Please design the front end of a 200 W servo motor. It mounts the motor on a robot wrist and carries the front bearing. Datum: mounting face z = 0, shaft axis, +z to the robot.

- Robot: pilot 70 h7, 3 mm high; four M6 on a 90 mm circle at 45°, 10 mm heads driven from behind.
- Bearing: 35 mm, z −2.5 to −13.5, 322 N radial.
- Shaft seal: 21 × 3 mm, from z −0.8.
- Clamp ring behind the bearing: 48 × 30 × 2 mm, tapped M2.5 at radius 21 (90°, 210°, 330°), with 2.6 mm locating holes at radius 20.5 (30°, 150°). Its screws are self-sealing, with a rubber ring in the head; their 2.1 mm heads stay below the pilot's end.
- Motor frame: joint at z −12, bore 72, 1.2 mm O-ring; four M4 screws from behind at (21, 35.5) and every quarter turn.
- Winding: 66.8 mm across, from z −15.2.

Grease in front, IP55, 20,000 a year.

Six interfaces share one short piece, and 20,000 a year pays for a die. I cast it in A380 and machine only the fits, end faces and holes.

The flange is 8 mm thick. Behind it the corners are cut back, so the M6 heads can reach it. A 49 mm recess in the pilot takes the clamp screws. Their heads seat at z = 0 and end 0.9 mm below the pilot's end. Their holes run through into the motor, so the rubber rings in the heads have to keep the grease out.

The web behind the recess is 3 mm thick, and with six ribs it carries the 322 N from the bearing seat to the rim. The seat ends at z −13.2, so the bearing stands 0.3 mm proud and the ring clamps it, not the casting. Two cast pegs place that ring.

A 3.5 mm spigot enters the frame. Its groove leaves 0.95 mm for the 1.2 mm cord, a squeeze of 21 %. The spigot's inside is 67.5 mm across, which clears the winding. The M4 threads run right through.

CAD program (FreeCAD, mm):

```python
"""Front bracket."""

import math

import FreeCAD as App
import Part
from FreeCAD import Vector

SIDE = 80
FLANGE_T, FLANGE_R = 8, 6
LOBE, LOBE_R, CHANNEL_R = 25.5, 3, 7  # half width of a flat, its edge, and the root of the corner channel
FRAME_AT = -12
PILOT_D, PILOT_H = 69.98, 3
MOUNT_CIRCLE, MOUNT_D = 90, 7
RECESS_D, RECESS_AT = 49, -1
BOSS_D, BOSS_AT, CROWN_D, CROWN_AT = 38, 2, 29.5, 2.5
SCREW_OUT, SCREW_ACROSS = 35.5, 21  # four M4 threads (TIES), and four blind cored pockets (COVER_SCREWS) that take no screw in this part
PRY_W, PRY_L, PRY_DEPTH = 7, 0.8, 1
STOCK, LEAD_IN, SPIGOT_PLAY = 0.5, 0.4, 0.04
FLANGE_DRAFT = 1.5
SMALL_BORE = 72
SPIGOT_L = 3.5
SPIGOT_IN = 33.7
GROOVE_W = 1.6
GROOVE_DEPTH = 0.95
GROOVE_AT = 0.8
FRONT_WEB_AT, FRONT_FLOOR_AT, FRONT_HUB_R, RIB_T, RIB_ROOT_R = -4, -0.5, 20.5, 2.5, 0.8
M25_HOLE = 2.9
SEAL_D = 21
SEAL_AT = -0.8
SEAL_LIP_BORE = 18.5
FRONT_BEARING, FRONT_BEARING_AT = (15, 35, 11, 21.4), -13.5  # ISO 15 size 6202: bore, outside, width, inner ring
BORE_FIT = 0.008
EDGE = 0.3
RETAINER_R = 21
RETAINER_T = 2
RETAINER_SEAT = 0
RETAINER_PEG_R = 20.5
RETAINER_PEG_D = 2.4

ORIGIN, UP, DOWN = Vector(0, 0, 0), Vector(0, 0, 1), Vector(0, 0, -1)


def polar(r, angle):
    return r * math.cos(math.radians(angle)), r * math.sin(math.radians(angle))


def pinwheel(x, y):
    return [(x, y), (-y, x), (-x, -y), (y, -x)]


def slope(length, draft):
    return abs(length) * math.tan(math.radians(draft))


TIES = pinwheel(SCREW_ACROSS, SCREW_OUT)
COVER_SCREWS = pinwheel(SCREW_OUT, SCREW_ACROSS)
MOUNTS = [polar(MOUNT_CIRCLE / 2, 45 + 90 * k) for k in range(4)]
RETAINER_SCREWS = [polar(RETAINER_R, 90 + 120 * k) for k in range(3)]
RETAINER_PEGS = [polar(RETAINER_PEG_R, a) for a in (30, 150)]


def level(points, z):
    return [(Vector(x, y, z), *radius) for x, y, *radius in points]


def rounded_polygon(corners):
    """A closed wire from corners (point,) or (point, fillet radius)."""
    bends = []
    for k, (point, *radius) in enumerate(corners):
        if any(radius):
            back = (corners[k - 1][0] - point).normalize()
            on = (corners[(k + 1) % len(corners)][0] - point).normalize()
            half = back.getAngle(on) / 2
            reach = radius[0] / math.tan(half)
            middle = point + (back + on).normalize() * (radius[0] / math.sin(half) - radius[0])
            bends.append((point + back * reach, middle, point + on * reach))
        else:
            bends.append((point,))
    edges = []
    for k, bend in enumerate(bends):
        if len(bend) == 3:
            edges.append(Part.Arc(*bend).toShape())
        edges.append(Part.LineSegment(bend[-1], bends[(k + 1) % len(bends)][0]).toShape())
    return Part.Wire(edges)


def turned(points, start=0):
    """A section revolved about z, from (r, z) or (r, z, fillet radius); start is the angle of its seam."""
    section = Part.Face(rounded_polygon([(Vector(r, 0, z), *radius) for r, z, *radius in points]))
    solid = section.revolve(ORIGIN, UP, 360)
    solid.rotate(ORIGIN, UP, start)
    return solid


def body_outline(inset):
    """The section of all housings: a square with a channel at each corner."""
    side, lobe = SIDE / 2 - inset, LOBE - inset
    corners = [(side, lobe, LOBE_R - inset), (lobe, lobe, CHANNEL_R + inset), (lobe, side, LOBE_R - inset)]
    return [(*pinwheel(x, y)[k], radius) for k in range(4) for x, y, radius in corners]


def rectangle(inset, length, width, radius=0):
    x, y = length / 2 - inset, width / 2 - inset
    return [(a, b, radius and radius - inset) for a, b in ((x, y), (-x, y), (-x, -y), (x, -y))]


def drafted(z, amount, taper, outline, *sizes):
    """An outline drawn out from that height, narrowing by the taper."""
    start = rounded_polygon(level(outline(0, *sizes), z))
    end = rounded_polygon(level(outline(slope(amount, taper), *sizes), z + amount))
    return Part.makeLoft([start, end], True, True)


def discs(spots, d, z, amount, taper):
    """Drafted pins or cores, from that height."""
    pins = []
    for x, y in spots:
        pin = Part.makeCone(d / 2, d / 2 - slope(amount, taper), abs(amount), Vector(math.hypot(x, y), 0, z), UP if amount > 0 else DOWN)
        pin.rotate(ORIGIN, UP, math.degrees(math.atan2(y, x)))
        pins.append(pin)
    return pins


def pry_notches(z, across, amount, taper, draft_in=0):
    """Four notches in a joint face, where a blade parts the housings."""
    notch = drafted(z, amount, taper, rectangle, PRY_W, 2 * PRY_DEPTH)
    notch.translate(Vector(across, SIDE / 2 - draft_in, 0))
    return [notch.rotated(ORIGIN, UP, 90 * k) for k in range(4)]


def rib_roots(part, z):
    """The straight edges of the floor at that height."""
    return [e for e in part.Edges if isinstance(e.Curve, (Part.Line, Part.LineSegment)) and all(abs(v.Z - z) < 0.001 for v in e.Vertexes)]


def spigot_path(bore, face, way, length=SPIGOT_L):
    """The turned outline of a spigot, from its end to the joint face; way is +1 if it points forward."""
    r, end = (bore - SPIGOT_PLAY) / 2, face + way * length
    return [(r - LEAD_IN, end), (r, end - way * LEAD_IN), (r, face)]


def spigot_cut(bore, face, way, length=SPIGOT_L):
    """What the lathe takes off round a spigot: its end, its skin, the O-ring groove and the joint face."""
    (start, end), corner, (r, _) = spigot_path(bore, face, way, length)
    near, far, root = face + way * GROOVE_AT, face + way * (GROOVE_AT + GROOVE_W), bore / 2 - GROOVE_DEPTH
    return turned([(SPIGOT_IN - 1, end + way * 2), (SPIGOT_IN - 1, end), (start, end), corner, (r, far), (root, far), (root, near), (r, near), (r, face), (SIDE, face), (SIDE, end + way * 2)])


def mouth(d, face, way, depth):
    """The outline of a bore with its lead-in, from the face inward; way is +1 if the face looks forward."""
    return [(d / 2 + LEAD_IN, face), (d / 2, face - way * LEAD_IN), (d / 2, face - way * depth)]


def bore_cut(path):
    """What a boring bar takes out along that outline."""
    return turned([(0, path[0][1]), *path, (0, path[-1][1])])


def countersunk_holes(spots, r, sink_r, depth):
    """Holes down from the front face, with 90 degree countersinks."""
    tools = []
    for x, y in spots:
        tools.append(Part.makeCylinder(r, depth, Vector(x, y, 0), DOWN))
        tools.append(Part.makeCone(sink_r, 0, sink_r, Vector(x, y, 0), DOWN))
    return tools


FRONT_HUB_END = FRONT_BEARING_AT + 0.3  # the bearing stands proud, so that the retainer clamps it
FRONT_SHOULDER, RELIEF_R = FRONT_BEARING_AT + FRONT_BEARING[2], 15
FRONT_SEAT = [*mouth(FRONT_BEARING[1] + BORE_FIT, FRONT_HUB_END, -1, FRONT_SHOULDER - FRONT_HUB_END), (RELIEF_R - 0.5, FRONT_SHOULDER)]
SEAL_SEAT = mouth(SEAL_D, CROWN_AT, 1, CROWN_AT - SEAL_AT)
PILOT = [(PILOT_D / 2 - LEAD_IN, PILOT_H), (PILOT_D / 2, PILOT_H - LEAD_IN), (PILOT_D / 2, 0)]


def front_bracket_casting():
    end, recess, boss, bore = FRAME_AT - SPIGOT_L - STOCK, RECESS_D / 2, BOSS_D / 2, FRONT_BEARING[1] / 2 - STOCK
    flange = drafted(STOCK, -STOCK - FLANGE_T, FLANGE_DRAFT, rectangle, SIDE, SIDE, FLANGE_R)
    body = drafted(STOCK, FRAME_AT - 2 * STOCK, FLANGE_DRAFT, body_outline)
    core = turned([(0, PILOT_H), (PILOT_D / 2 + STOCK - 0.15, PILOT_H), (PILOT_D / 2 + STOCK, STOCK, 0.6), (SMALL_BORE / 2 + 1.5, STOCK),
                   (SMALL_BORE / 2 + 1.5, FRAME_AT - STOCK), (SMALL_BORE / 2 + STOCK, FRAME_AT - STOCK, 0.6), (SMALL_BORE / 2 + STOCK - 0.2, end), (0, end)])
    casting = flange.fuse(body).removeSplitter().fuse(core).removeSplitter()

    # the room behind the web, and the cored bearing seat
    room = turned([(SPIGOT_IN + 0.1, end), (SPIGOT_IN - 0.7, FRONT_FLOOR_AT, 1.2), (recess + 3.2, FRONT_FLOOR_AT, 1.2), (recess + 2.9, FRONT_WEB_AT, 1.5),
                   (recess, FRONT_WEB_AT), (recess, end)])
    seat = turned([(recess + 1, end), (recess + 1, FRONT_WEB_AT), (FRONT_HUB_R + 0.5, FRONT_WEB_AT, 1), (FRONT_HUB_R, FRONT_HUB_END),
                   (bore + 0.3, FRONT_HUB_END), (bore - 0.3, FRONT_SHOULDER - STOCK, 0.6), (RELIEF_R, FRONT_SHOULDER - STOCK), (RELIEF_R - 0.2, FRONT_SHOULDER + 0.4, 0.6),
                   (SEAL_LIP_BORE / 2 + 0.15, FRONT_SHOULDER + 0.4), (SEAL_LIP_BORE / 2, SEAL_AT + STOCK), (0, SEAL_AT + STOCK), (0, end)], 90)
    casting = casting.cut(room).cut(seat).removeSplitter()

    bosses = discs(RETAINER_SCREWS, 7, FRONT_WEB_AT + 0.5, FRONT_HUB_END - FRONT_WEB_AT - 0.5, 3.2)
    bosses += discs(RETAINER_PEGS, 5, FRONT_WEB_AT + 0.5, FRONT_HUB_END - FRONT_WEB_AT - 0.5, 3.2)
    casting = casting.fuse(bosses).removeSplitter()
    casting = casting.fuse(discs(RETAINER_PEGS, RETAINER_PEG_D, FRONT_HUB_END, -RETAINER_T, 5.5)).removeSplitter()  # pegs that place the retainer

    # ribs from the bearing seat to the rim
    sections = []
    for z, width in ((FRONT_FLOOR_AT + 0.5, RIB_T + 0.9), (FRONT_WEB_AT - 5, RIB_T - 0.4)):
        near, far = FRONT_HUB_R - 1, SPIGOT_IN + 1
        sections.append(rounded_polygon(level([(near, -width / 2), (far, -width / 2), (far, width / 2), (near, width / 2)], z)))
    rib = Part.makeLoft(sections, True, True)
    casting = casting.fuse([rib.rotated(ORIGIN, UP, 60 * k) for k in range(6)]).removeSplitter()
    casting = casting.makeFillet(RIB_ROOT_R, rib_roots(casting, FRONT_WEB_AT))

    # the recess in the pilot, with the seal boss in it
    casting = casting.cut(turned([(0, PILOT_H), (recess, PILOT_H), (recess - 0.4, RECESS_AT, 0.5), (boss + 0.25, RECESS_AT, 0.5), (boss, BOSS_AT, 1.8), (CROWN_D / 2 + 0.2, BOSS_AT), (CROWN_D / 2 - 0.2, CROWN_AT),
                                  (SEAL_D / 2 - STOCK + 0.2, CROWN_AT), (SEAL_D / 2 - STOCK - 0.1, SEAL_AT + STOCK, 0.6), (0, SEAL_AT + STOCK)], 90))

    # seats of the retainer screws
    pad = drafted(RECESS_AT, RETAINER_SEAT - RECESS_AT, 10, rectangle, 7, 6)
    pad.translate(Vector(RETAINER_R + 0.5, 0, 0))
    casting = casting.fuse([pad.rotated(ORIGIN, UP, 90 + 120 * k) for k in range(3)]).removeSplitter()
    casting = casting.cut(discs(RETAINER_SCREWS, 5.4, RETAINER_SEAT, CROWN_AT - RETAINER_SEAT, -5))

    cores = discs(MOUNTS, MOUNT_D - 0.3, -FLANGE_T, FLANGE_T + STOCK, 3.3)
    cores += discs(COVER_SCREWS, 5, FRAME_AT - STOCK, 10, 3.1)
    cores += discs(TIES, 3.1, FRAME_AT - STOCK, 8, 2.2)
    cores += pry_notches(FRAME_AT - STOCK, 0, STOCK + PRY_L, 8, slope(FRAME_AT, FLANGE_DRAFT))
    return casting.cut(cores).removeSplitter()


bracket = front_bracket_casting()
bracket = bracket.cut(turned([*PILOT, (SIDE, 0), (SIDE, PILOT_H)]))
bracket = bracket.cut(spigot_cut(SMALL_BORE, FRAME_AT, -1))
bracket = bracket.cut(bore_cut(FRONT_SEAT))
bracket = bracket.cut(bore_cut(SEAL_SEAT))
bracket = bracket.cut(countersunk_holes(MOUNTS, MOUNT_D / 2, MOUNT_D / 2 + EDGE, FLANGE_T))
bracket = bracket.cut(countersunk_holes(TIES, 4 / 2, 4 / 2 + EDGE, -FRAME_AT))  # M4
bracket = bracket.cut([Part.makeCylinder(M25_HOLE / 2, RETAINER_SEAT - FRONT_HUB_END, Vector(x, y, FRONT_HUB_END)) for x, y in RETAINER_SCREWS])

result = bracket.removeSplitter()
Part.show(result)
```
